Between the drive belts and the steering of each dolly axle there must be a screen against grit and fingers, 24 a year in all. Take x from the axle toward the chassis middle and z from the ground. Two gearbox plates, 10 thick with inner faces at y ±25, have an arch between x 52 and 236 whose flat underside is at z 166, with 12 mm corner radii and M4 threads at x 180 and 216, y ±30; the plates end at x 260. The upper belt comes down to z 168. The lower belt's near run leans 10° and passes x 50 at z 135 and x 55 at z 164. Below, steering bolts sweep under at up to z 157.5, a rod eye reaches x 58.5 at z 150, and the tip of the steering horn x 57.2 at z 140. The floor is at z 76.

The free gap is 10.5 mm high under the upper belt, and only a few millimetres wide beside the lower one. A 2 mm sheet fits, so the guard is laser-cut from 5052-H32 and bent once.

Its flat part lies at z 164 to 166, 2 mm below the belt and 6.5 mm above the bolts. The leg leans 10°, parallel to the lower belt, and stays about 3 mm from it. A vertical leg at x 60 would be struck by the rod eye; this one clears it by about 1 mm and the horn by 1.4 mm, so its bend must be checked at full lock.

The leg and the inner strip are 49 wide, to pass between the plates. From x 66 to 224 the sheet widens to 69 and lies against the arch, where four M4 screws hold it. These wings keep off the arch's corner radii. The leg ends 1 mm above the floor.

Above z 130 the leg stands in front of the plates' edges at x 52. Alone it would leave a slot up to 4.4 mm wide on each side, with the lower belt behind it, and let grit in. So a strip of self-adhesive closed-cell foam, 10 wide, 6 thick and 38 long, is stuck on each plate's edge, from z 128 up round the corner radius to z 164: two to a guard, 48 a year. It reaches x 58 beside the horn, and covers the slot beside the leg. The horn comes to x 57.2 only near the middle, at y 11. From y 25 outward, where the foam is, it stays beyond x 59.8, and so clears the foam by almost 2 mm.

CAD program (CadQuery, mm):

```python
"""Under guard."""

import math
import cadquery as cq

CLEAR = {3: 3.4, 4: 4.5, 5: 5.5, 6: 6.6, 8: 9}
SIDES = (1, -1)
FLOOR_Z, FLOOR_T = 71, 5
BED = FLOOR_Z + FLOOR_T
CHEEK_IN = 25
CHEEK_T = 10
CHEEK_ARCH = 166
CHEEK_END = (260, 246)
CHEEK_OUT, CHEEK_MID = CHEEK_IN + CHEEK_T, CHEEK_IN + CHEEK_T / 2
ARCH_SCREW_X = (180, 216)
SHEET_T = 2
GUARD_PLAY, UNDER_GUARD_X, UNDER_GUARD_LEAN, UNDER_GUARD_WINGS = 0.5, 60, 10, (66, 224)
GUARD_HALF = CHEEK_OUT - GUARD_PLAY


def make_under_guard():
    """It lies between the belts and the steering horn; its leg reaches down between the cheeks.
    Foam strips, stuck on the cheeks' edges, close the slots beside the leg."""
    z = CHEEK_ARCH - SHEET_T
    lean = math.radians(UNDER_GUARD_LEAN)
    foot_x, foot_z = UNDER_GUARD_X - (z - BED - 1) * math.tan(lean), BED + 1
    end_x = CHEEK_END[0] - 1
    bend_x = UNDER_GUARD_X - SHEET_T * math.cos(lean) / (1 + math.sin(lean))

    # a bent sheet, seen from the side
    guard = (
        cq.Workplane("XZ")
        .polyline([
            (foot_x, foot_z),
            (UNDER_GUARD_X, z),
            (end_x, z),
            (end_x, CHEEK_ARCH),
            (bend_x, CHEEK_ARCH),
            (foot_x - SHEET_T * math.cos(lean), foot_z + SHEET_T * math.sin(lean)),
        ])
        .close()
        .extrude(CHEEK_IN - GUARD_PLAY, both=True)
    )
    for x, height, radius in ((UNDER_GUARD_X, z, SHEET_T), (bend_x, CHEEK_ARCH, 2 * SHEET_T)):
        guard = guard.edges("|Y").edges(cq.NearestToPointSelector((x, 0, height))).fillet(radius)

    x0, x1 = UNDER_GUARD_WINGS
    wings = (
        cq.Workplane("XY", origin=((x0 + x1) / 2, 0, z))
        .rect(x1 - x0, 2 * GUARD_HALF)
        .extrude(SHEET_T)
    )
    return (
        guard.union(wings)
        .faces(">Z")
        .workplane(origin=(0, 0, CHEEK_ARCH))
        .pushPoints([(x, s * CHEEK_MID) for x in ARCH_SCREW_X for s in SIDES])
        .hole(CLEAR[4], SHEET_T)
    )


result = make_under_guard()
```
